This part joins a nodding servo to the plastic shell of a robot's camera head. Take the crossing of the head's upright and nodding axes as datum.

- The servo's horn faces sideways, 19 mm from the datum, and turns about the nodding axis. It has four M2 threads on a 16 mm circle.
- The shell offers two M4 threaded inserts in bosses that face forward. Their faces lie 22 mm behind the datum, 36 mm above it and 9 mm either side.
- The servo's case stays still between them: 17 mm to each side, 14.25 to front and rear, 11.25 above the datum. The head nods 25° down and 10° up past it.
- The servo peaks at 4 N m.
- The screws must be reachable from the front while the head is open.
- Quantity: 100 a year.

The two joints lie in planes square to each other, one at the side and one behind. One bend links them, so a laser-cut strip is enough and needs no tool of its own.

I take 3 mm S355, zinc plated. The inside bend radius is also 3 mm, which 6061-T6 sheet would be likely to crack at.

The side leg covers the horn, then slants up and back to a band 24 mm high. That band runs behind the servo, beginning 20 mm above the axis. Its nearest edge stays about 27 mm from the nodding axis, while the corner of the case is only 18 mm away, so they never meet.

The leg is narrowest at its inner corner, about 19 mm. The full 4 N m gives 4,000 / (3 × 19² / 6) = 22 MPa there. Past the bend the same moment twists the band, which is the harder load: 4,000 / (0.307 × 24 × 3²) = 60 MPa in shear. S355 yields at about 205 MPa in shear, so the band holds. The M4 heads sit on the front of the band, where a key reaches them.

CAD program (build123d, mm):

```python
"""Head bracket."""

import math
from typing import NamedTuple
from build123d import *

PITCH = {2: 0.4, 2.5: 0.45, 3: 0.5, 4: 0.7, 5: 0.8, 6: 1, 8: 1.25, 12: 1.75}
CLEARANCE = {2: 2.4, 2.5: 2.9, 3: 3.4, 4: 4.5, 5: 5.5, 6: 6.6, 8: 9}
CAP_HEAD = {2: 3.8, 2.5: 4.5, 3: 5.5, 4: 7, 5: 8.5, 6: 10, 8: 13}
SERVO = (46.5, 28.5, 34)
HORN = (20.5, 2)
HORN_CIRCLE = 16
HEAD_BRACKET, HEAD_BRACKET_BACK, HEAD_BRACKET_END, HEAD_BRACKET_SCREW = 3, 22, -16, (9, 36)
ADD, CUT, COMMON = Mode.ADD, Mode.SUBTRACT, Mode.INTERSECT
X, Y, Z = Vector(1, 0, 0), Vector(0, 1, 0), Vector(0, 0, 1)
WAYS = {"x": X, "y": Y, "z": Z}
SKETCH_ON = {"x": Plane.YZ, "y": Plane.XZ, "z": Plane.XY}


def outline(points):
    """A polygon. A third number rounds that corner, or chamfers it if negative."""
    if sum(a[0] * b[1] - a[1] * b[0] for a, b in zip(points, [*points[1:], points[0]])) < 0:
        points = points[::-1]
    with BuildSketch() as sketch:
        Polygon(*[p[:2] for p in points], align=None)
        for x, y, *edge in points:
            if edge and edge[0]:
                corner = sketch.vertices().sort_by_distance((x, y, 0))[0]
                fillet(corner, edge[0]) if edge[0] > 0 else chamfer(corner, -edge[0])
    return sketch.sketch


def prism(sketch, axis, start, end, mode=ADD):
    """Extrudes a sketch along an axis. Its coordinates are (y, z), (x, z) or (x, y)."""
    return extrude(Pos(WAYS[axis] * start) * (SKETCH_ON[axis] * sketch), end - start, dir=WAYS[axis], mode=mode)


def turned(profile, at=Location(), mode=ADD):
    """Revolves corners (radius, height) about the z axis of a place."""
    return revolve(at * (Plane.XZ * outline(profile)), Axis.Z.located(at), mode=mode)


def spot(origin, out, x_dir=None):
    """A place whose z axis points out."""
    return Location(Plane(origin, x_dir=x_dir, z_dir=out))


def polar(radius, degrees):
    return radius * math.cos(math.radians(degrees)), radius * math.sin(math.radians(degrees))


def ring(circle, count, z, first=0, at=Location(), under=False):
    """Places on a bolt circle; under turns them over."""
    return [at * Pos(*polar(circle / 2, first + 360 * k / count), z) * Rot(180 * under, 0, 0) for k in range(count)]


class Holes(NamedTuple):
    """Like holes, each going down the z axis of its place."""

    places: list
    d: float
    depth: float  # at the full diameter
    thread: float = 0  # tapped depth
    sink: float = 0  # countersink, across
    bore: tuple = ()  # counterbore: across, deep
    reamed: bool = False

    core = property(lambda h: round(h.d - PITCH[h.d], 1 if h.d > 3 else 2) if h.thread else h.d)


def clear(places, size, depth, bore=0):
    return Holes(places, CLEARANCE[size], depth + 0.5, bore=(CAP_HEAD[size] + 0.5 + 0.5 * (size > 3), bore) if bore else ())


def drill(patterns):
    for h in patterns:
        r, core = h.d / 2, h.core / 2
        mouth = [(h.sink / 2, 0), (r, r - h.sink / 2)] if h.sink else [(h.bore[0] / 2, 0), (h.bore[0] / 2, -h.bore[1]), (r, -h.bore[1])] if h.bore else [(r, 0)]
        thread = [(r, -h.thread), (core, -h.thread)] if h.thread else []
        tool = turned([(0, 0.2), (mouth[0][0], 0.2), *mouth[not h.sink:], *thread, (core, -h.depth), (0, -h.depth - 0.6 * core)], mode=Mode.PRIVATE)
        for places in [[place] for place in h.places] if h.sink else [h.places]:
            with Locations(*places):
                add(tool, mode=CUT)


def pairs(points):
    """Points and their mirror images in x."""
    return [(side * x, *rest) for side in (1, -1) for x, *rest in points]


def facing(way, level, points):
    """Places on a face that looks that way, by their other two coordinates."""
    k = [abs(v) for v in way].index(1)
    return [spot((*p[:k], level, *p[k:]), way) for p in points]


def horn_places(z, at=Location()):
    return ring(HORN_CIRCLE, 4, z, 45, at)


BRACKET_X = SERVO[2] / 2 + HORN[1]  # the head's pieces have their origin where its two axes meet


def head_screws(y):
    return facing(-Y, y, pairs([HEAD_BRACKET_SCREW]))


def head_bracket_outline(end):
    """Seen from the side, with the arm that carries the head running to that end."""
    z = HEAD_BRACKET_SCREW[1]
    return outline([(-12, -12, 8), (12, -12, 8), (12, z - 16, 3), (end, z - 16), (end, z + 8), (4, z + 8, 3), (-12, 12, 10)])


def head_bracket_holes():
    return [clear(horn_places(BRACKET_X + HEAD_BRACKET, spot((0, 0, 0), X, Z)), 2, HEAD_BRACKET), clear(head_screws(HEAD_BRACKET_BACK - HEAD_BRACKET), 4, HEAD_BRACKET)]


t, back, z = HEAD_BRACKET, HEAD_BRACKET_BACK, HEAD_BRACKET_SCREW[1]
with BuildPart() as part:
    prism(outline([(BRACKET_X, -12), (BRACKET_X + t, -12), (BRACKET_X + t, back, 2 * t), (HEAD_BRACKET_END, back), (HEAD_BRACKET_END, back - t), (BRACKET_X, back - t, t)]), "z", -12, z + 8)
    prism(head_bracket_outline(back + 1), "x", HEAD_BRACKET_END - 1, BRACKET_X + t + 1, COMMON)
    drill(head_bracket_holes())

result = part.part
```
